A height-adjustable tray or hip frame slides on 34.9 mm steel tubes inside outer tubes of 38.1 mm bore, and something on each inner tube has to stop it from being pulled out. At the top of the travel it meets the lower end of a plastic liner, whose flat face runs from 35.5 to 37.6 mm in diameter; if the whole machine is lifted by its tray, one side may have to hold 400 N. It slides with the tube, mustn't rub on the bore and can't weaken the tube, and 240 a year are wanted.

There are only 1.6 mm between the inner tube and the bore, so a plain thin ring is what fits. It is 37.0 mm outside, which leaves 0.54 mm to the bore all round when it is centred, and overlaps most of the flat face of the liner. On that overlap of 84 mm², 400 N press with 4.8 MPa, which plastic bears easily.

The ring needs that gap: the tube can lie 0.3 mm off centre in the liner, and the ring another 0.19 mm off centre on the tube, together 0.49 mm. A ring of 37.4 mm would overlap nearly the whole flat face, but with only 0.34 mm to the bore, 0.15 mm too little, it could rub.

The ring is bonded on, so the tube needs no hole or groove. Its 35.3 mm bore leaves a glue gap of about 0.2 mm. A length of 12 mm gives about 1300 mm² of bond, loaded with 0.3 MPa.

I make it from aluminium 6061 tube: bored, turned and parted off in one chucking. A wall of 0.85 mm is enough, since the load only runs lengthwise through it.

The part in FreeCAD (millimetres):

```python
"""Stop ring."""

import FreeCAD as App
import Part
from FreeCAD import Vector

STOP_RING = (37.0, 35.3, 12)  # outside, bore, length; clear of the outer tube even when off centre


def make_stop_ring():
    """Bonded round a sliding tube; it meets the collar's liner while enough tube is still inside."""
    d, bore, length = STOP_RING
    base = Vector(0, 0, -length)
    ring = Part.makeCylinder(d / 2, length, base)
    return ring.cut(Part.makeCylinder(bore / 2, length, base))


result = make_stop_ring()
Part.show(result)
```
